- Upper half of the pod at the end of a drone's arm: joins motor, arm tube, speed controller and lamp. Datum: rotor axis at the tube's centreline; x outward, z up.
- Tube: 50 mm, ends at x = -98; a lower cap clamps it with six M5 screws at x = -156, -110 and 54, y = ±32.5.
- Motor: stands at z = 35 on four M5 at 45 mm radius, with a 60 mm spigot 3 mm deep. Three leads pass down at 46 mm radius, 14° apart, toward the tube.
- Controller: 84 x 56 mm round x = -120, hung from a finned lid with M3 screws at x = -169 and -69, y = ±33. Two 12 mm capacitors hang to z = 3.7 at (-87, ±22).
- Lamp lens: 44 mm, with a flange 48 x 2 mm from x = 56.
- Load: 520 N up, 30 N m about the rotor axis.
- Leads are connected from below. Rain. 800 a year.

Seats for four neighbours, thin walls and 800 a year point to die casting, in A380. Milling this from solid would turn most of the block into chips. It is powder coated against rain.

In plan it is a keyhole: 57 mm radius under the motor, 82 mm wide along the tube. Walls are 2.5 mm with draft, down to 1.8 mm at the rim of the tub's tail end, and the deck under the motor is 3.5 mm.

The tube lies in a half-round seat 78 mm long. The housing stops 0.3 mm short of the tube's middle, so the screws squeeze the tube before the halves can meet. Above the seat is a tub for the controller, open upward, with a 3 mm arch over the tube.

From the tube's end outward the room is open below. The capacitors hang into it, and a mechanic can reach the leads there. A groove traps the lens flange without screws. Threads, motor holes and lead holes are drilled after casting, from both faces.

The part in CadQuery (millimetres):

```python
"""Pod housing."""

import math
import cadquery as cq

PITCH = {3: 0.5, 4: 0.7, 5: 0.8, 6: 1, 8: 1.25}
CLEAR = {3: 3.4, 4: 4.5, 5: 5.5, 6: 6.6}
TUBE_D = 50
TUBE_PLAY = 0.1
POD_R, POD_HALF_W, POD_TAIL, POD_H, POD_CORNER = 57, 41, -176, 35, 10
POD_WALL, POD_DECK, POD_DRAFT, POD_SPLIT = 2.5, 3.5, 2, 0.3
POD_TUBE_END, POD_TUB, POD_TUB_HALF_W = -98, (-173, -74), 37
POD_SCREWS = [(x, y) for x in (-156, -110, 54) for y in (-32.5, 32.5)]
POD_BOSS, POD_BOSS_H, POD_FLANGE = 11, 10, 4
NECK_R, NECK_END = 27, 62
LID_SCREWS = [(x, y) for x in (-169, -69) for y in (-33, 33)]
LENS_D = 44
LENS_FROM = 56
LENS_FLANGE = (48, 2)
BASE_SPIGOT = (60, 3)
MOTOR_SCREW_R, PHASE_R, PHASE_HOLE, PHASE_ANGLES = 45, 46, 9, (166, 180, 194)


def polar(radius, angle):
    return radius * math.cos(math.radians(angle)), radius * math.sin(math.radians(angle))


def circle_of(radius, count, start=0):
    return [polar(radius, start + 360 * k / count) for k in range(count)]


MOTOR_SCREWS = circle_of(MOTOR_SCREW_R, 4, 45)
PHASE_HOLES = [polar(PHASE_R, angle) for angle in PHASE_ANGLES]


def drill(part, places, z, diameter, depth):
    """Holes from each place at height z, upwards, or downwards where depth is negative."""
    return part.cut(cq.Workplane(origin=(0, 0, z)).pushPoints(places).circle(diameter / 2).extrude(depth))


def tap(part, places, z, size, depth):
    """Blind threads from height z down, with the core hole three pitches deeper."""
    part = drill(part, places, z, size, -depth)
    return drill(part, places, z, size - PITCH[size], -(depth + 3 * PITCH[size]))


def outline(corners):
    """A polygon whose corners are (x, y), or (x, y, radius) where they are rounded, counterclockwise."""
    sketch = cq.Sketch().polygon([corner[:2] for corner in [*corners, corners[0]]])
    for corner in corners:
        if len(corner) > 2:
            nearest = cq.selectors.NearestToPointSelector((corner[0], corner[1], 0))
            sketch = sketch.reset().vertices(nearest).fillet(corner[2])
    return sketch.reset()


def pod_plan(inset=0, tail=POD_TAIL):
    """A keyhole: round under the motor, straight along the tube."""
    r, w = POD_R - inset, POD_HALF_W - inset
    blend, corner = 20 + inset, POD_CORNER - inset
    # centre of the blend between round and straight, and where it meets the round
    blend_x, blend_y = -math.sqrt((r + blend) ** 2 - (w + blend) ** 2), w + blend
    meet_x, meet_y = blend_x * r / (r + blend), blend_y * r / (r + blend)
    return (
        cq.Workplane(origin=(0, 0, POD_SPLIT))
        .moveTo(tail + corner, -w)
        .lineTo(blend_x, -w)
        .tangentArcPoint((meet_x, -meet_y), relative=False)
        .threePointArc((r, 0), (meet_x, meet_y))
        .tangentArcPoint((blend_x, w), relative=False)
        .lineTo(tail + corner, w)
        .tangentArcPoint((tail, w - corner), relative=False)
        .lineTo(tail, corner - w)
        .tangentArcPoint((tail + corner, -w), relative=False)
        .close()
    )


def half_round(start, end, radius):
    """A bar along the tube's axis, above the split."""
    plane = cq.Workplane("YZ", origin=(start, 0, 0))
    above = plane.center(0, POD_SPLIT + radius).rect(3 * radius, 2 * radius).extrude(end - start)
    return cq.Workplane("YZ", origin=(start, 0, 0)).circle(radius).extrude(end - start).intersect(above)


def pod_passage():
    """Seats of tube and lens, with the groove for the lens's flange."""
    seat, groove = LENS_D / 2 + 0.2, LENS_FLANGE[0] / 2 + 0.7
    start, end = LENS_FROM - 0.1, LENS_FROM + LENS_FLANGE[1] + 0.1
    profile = outline([(POD_TAIL - 20, 0), (NECK_END + 20, 0), (NECK_END + 20, seat), (end, seat), (end, groove, 0.5),
                       (start, groove, 0.5), (start, seat), (20, seat), (0, TUBE_D / 2), (POD_TAIL - 20, TUBE_D / 2)])
    return cq.Workplane("XY").placeSketch(profile).revolve(360, (0, 0, 0), (1, 0, 0))


def pod_room():
    """The room under the motor, open below."""
    room = pod_plan(POD_WALL, POD_TUBE_END).extrude(POD_H - POD_DECK - POD_SPLIT, taper=POD_DRAFT + 1)
    return room.faces(">Z").edges().fillet(1)


def pod_ears():
    """Bosses of the two screws beside the lens. Their pads close on each other before the lens is squeezed."""
    x, y = POD_SCREWS[-1]
    plan = cq.Sketch().rect(POD_BOSS + 15, 2 * y + POD_BOSS + 1).vertices().fillet(POD_BOSS / 2).reset()
    ears = cq.Workplane(origin=(x - 7, 0, POD_SPLIT)).placeSketch(plan).extrude(POD_FLANGE + 2, taper=POD_DRAFT)
    pads = (
        cq.Workplane(origin=(0, 0, TUBE_PLAY))
        .pushPoints([(x, -y), (x, y)])
        .circle(POD_BOSS / 2 - 1)
        .extrude(2 * POD_SPLIT)
    )
    return ears.union(pads)


def tub_plan(inset=0):
    """A rounded rectangle, notched around the lid's screws at the tail."""
    left, right, w = POD_TUB[0] + inset, POD_TUB[1] - inset, POD_TUB_HALF_W - inset
    x, y = LID_SCREWS[1]
    notch_x, notch_y = x - 2 + 11 / 2 + inset, y + 2 - 11 / 2 - inset
    return outline([(left, -notch_y), (notch_x, -notch_y, 3.5 + inset), (notch_x, -w), (right, -w, 3 - inset),
                    (right, w, 3 - inset), (notch_x, w), (notch_x, notch_y, 3.5 + inset), (left, notch_y)])


def pod_tub():
    """For the speed controller, open above, arched over the tube."""
    floor = POD_SPLIT + POD_DECK
    depth = POD_H - floor
    bottom = tub_plan(depth * math.tan(math.radians(1.5)))
    tub = (
        cq.Workplane(origin=(0, 0, floor))
        .placeSketch(bottom, tub_plan().moved(cq.Location(cq.Vector(0, 0, depth))))
        .loft(ruled=True)
        .faces("<Z")
        .edges()
        .fillet(1)
        .cut(half_round(POD_TAIL, 0, TUBE_D / 2 + 3))
    )
    for x, y in POD_SCREWS[:4]:
        tub = tub.cut(cq.Workplane(obj=cq.Solid.makeCone(
            POD_BOSS / 2 + 0.4, POD_BOSS / 2, POD_BOSS_H - floor, cq.Vector(x, y, floor))))
    return tub


def pod_housing_casting():
    # pilot for the motor's base
    pilot = cq.Solid.makeCone(
        BASE_SPIGOT[0] / 2 + 0.1, BASE_SPIGOT[0] / 2 + 0.3, POD_DECK, cq.Vector(0, 0, POD_H - POD_DECK))
    return (
        pod_plan()
        .extrude(POD_H - POD_SPLIT, taper=POD_DRAFT)
        .union(half_round(0, NECK_END, NECK_R))
        .union(pod_ears())
        .cut(pod_tub())
        .cut(pod_room())
        .cut(pod_passage())
        .cut(cq.Workplane(obj=pilot))
    )


housing = pod_housing_casting()
housing = drill(housing, POD_SCREWS, 0, 5, POD_BOSS_H + 0.5)
housing = drill(housing, MOTOR_SCREWS, POD_H, CLEAR[5], -POD_DECK)
housing = drill(housing, PHASE_HOLES, POD_H, PHASE_HOLE, -POD_DECK)
housing = tap(housing, LID_SCREWS[:2], POD_H, 3, 7)
housing = drill(housing, LID_SCREWS[2:], POD_H, 3, -POD_DECK)

result = housing
```
